This board stands inside a stage robot and carries its switches and power electronics, facing a service window. One a year.

From the middle of its foot, x across and z up, in mm:
- An angle bracket behind it, with M3 threads at x ±32, z 14.
- A power board, 90 × 80, flat against the front, centred at (10, 68). M3 holes 82 × 72 apart. Its components point backward within the middle 72 × 72.
- A switch board on 20 mm standoffs, centred at (−7, 125), M3 holes 66 × 19 apart. Its cable leaves backward at (−7, 128), with a plug 22.3 × 5.7.
- A battery clip with M3 holes at x −50, z 65 and 75.

Fingers push the switches, 122 up, with at most 10 N. The window is 138 wide and its upper edge is 146 above the foot.

It is a flat carrier with many holes and a light load, so I laser-cut it from 4 mm MDF. That is cheap and doesn't conduct behind the power board.

At 122 × 143 mm it leaves 8 mm each side in the window. A 72 mm square opening lets the power board's components through, so that board can lie flat. The switch cable gets a 10 mm hole, joined below to a 26 × 8 mm slot for its plug. All screw holes are 3.4 mm.

The opening makes the weakest section. At its lower edge 50 mm of width remain, less two screw holes. A 10 N push 90 mm higher gives 0.9 N m there. On 43 × 4² / 6 = 115 mm³ that is about 8 MPa, which MDF takes.

CAD program (CadQuery, mm):

```python
"""Switch upright."""

import cadquery as cq

CLEAR = {2: 2.4, 3: 3.4, 4: 4.5}
BASE_TOP = 16
UPRIGHT_W = 122
UPRIGHT_TOP = 159
UPRIGHT_T = 4
ANGLE_HOLE = 14
ANGLE_PITCH = 64
SWITCH_AT = (-7, 141)
SWITCH_HOLES = (66, 19)
SWITCH_LEAD_AT = (0, 3.3)
SWITCH_LEAD_HOLE = 10
SWITCH_PLUG_WAY = (26, 8)
POWER_AT = (10, 84)
POWER_HOLES = (82, 72)
POWER_WINDOW = (72, 72)
BLOCK_AT = (-50, 71)
BLOCK_CLIP_Z = 86
BLOCK_SCREWS = 10


def corners(size, x=0, y=0):
    return [(x + i * size[0] / 2, y + j * size[1] / 2) for i in (-1, 1) for j in (-1, 1)]


def make_switch_upright():
    """Origin at the middle of its foot. Drawn lying flat: y is the brief's z, and the front faces +z.

    at() takes heights from the floor, 16 mm below the foot.
    """
    def at(x, z):
        return x, z - BASE_TOP

    lead_x, lead_y = at(SWITCH_AT[0] + SWITCH_LEAD_AT[0], SWITCH_AT[1] + SWITCH_LEAD_AT[1])
    plug_y = lead_y + 1 - (SWITCH_LEAD_HOLE + SWITCH_PLUG_WAY[1]) / 2

    window = (
        cq.Workplane("XY")
        .center(*at(*POWER_AT))
        .rect(*POWER_WINDOW)
        .extrude(UPRIGHT_T)
        .edges("|Z")
        .fillet(2)
    )
    plug_way = (
        cq.Workplane("XY")
        .center(lead_x, plug_y)
        .rect(*SWITCH_PLUG_WAY)
        .extrude(UPRIGHT_T)
        .edges("|Z")
        .fillet(1)
    )
    lead_hole = (
        cq.Workplane("XY")
        .center(lead_x, lead_y)
        .circle(SWITCH_LEAD_HOLE / 2)
        .extrude(UPRIGHT_T)
    )
    screw_holes = (
        cq.Workplane("XY")
        .pushPoints([*corners(POWER_HOLES, *at(*POWER_AT)), *corners(SWITCH_HOLES, *at(*SWITCH_AT)),
                     *[at(BLOCK_AT[0], BLOCK_CLIP_Z + s * BLOCK_SCREWS / 2) for s in (-1, 1)],
                     *[(s * ANGLE_PITCH / 2, ANGLE_HOLE) for s in (-1, 1)]])
        .circle(CLEAR[3] / 2)
        .extrude(UPRIGHT_T)
    )

    return (
        cq.Workplane("XY")
        .box(UPRIGHT_W, UPRIGHT_TOP - BASE_TOP, UPRIGHT_T, centered=(True, False, False))
        .cut(window)
        .cut(lead_hole)
        .cut(plug_way)
        .cut(screw_holes)
    )


result = make_switch_upright()
```
